- Idle wheel under the toe of a toy robot's foot, two to each foot: 400,000 a year.
- Axle: steel, 2 across, 5.5 above the floor, ending 17 from the foot's middle. It turns with its wheels in seats that end 10.6 from the middle.
- The sole lies 2.5 to 4.1 above the floor and is open from 10.8 to 18.7 from the middle.
- The toe's shell curves back in front of the wheel, so there is less room the further out it stands.
- If the robot leans forward on one foot, each wheel carries about 4.1 N: half the weight of its 835 g.
- The robot steers by driving one foot more than the other, so these wheels are dragged sideways.
- Hard floors, dust and hair. The wheel must stay on its axle when pulled.

The axle's height fixes the diameter at 11 mm. A wheel that is dragged sideways in every turn should slip, so it has no tyre: plain acetal is slippery and wears slowly.

The rim is only 2.6 mm wide and sits inboard, 11.4 to 14 mm from the foot's middle, where the toe leaves the most room. A rim that narrow would grip the axle badly, so a 5 mm hub runs on outward to 7 mm length. Its bore is 1.94 mm for the 2 mm axle, and 6 mm deep. The last millimetre is closed and covers the steel end.

On the inner side the hub stands 0.4 mm proud of the rim, so only this small face can rub. It meets the sole's edge after 0.2 mm, before it reaches the seat.

Moulded in one piece, it parts at the rim's outer face, and the bore is a plain core pin.

The model, in CadQuery:

```python
"""Front wheel. Small and narrow, so that it stands far forward in the toe.
Z runs outward along the axle, from the hub's inner face, which is 11 from the foot's middle."""

import cadquery as cq

GRIP = 0.06
PIN_D = 2

WHEEL_W = 7
WHEEL_X = 11
CASTER_D = 11
CASTER_W = 3
AXLE_L = 34

caster = (
    cq.Workplane("XZ")
    .polyline([
        (0, 0),
        (5 / 2, 0),
        (5 / 2, 0.4),
        (CASTER_D / 2, 0.4),
        (CASTER_D / 2, CASTER_W),
        (5.2 / 2, CASTER_W),
        (5 / 2, WHEEL_W),
        (0, WHEEL_W),
    ])
    .close()
    .revolve(360, (0, 0), (0, 1))
)
pin_hole = cq.Workplane("XY").circle((PIN_D - GRIP) / 2).extrude(AXLE_L / 2 - WHEEL_X)

result = caster.cut(pin_hole)
```
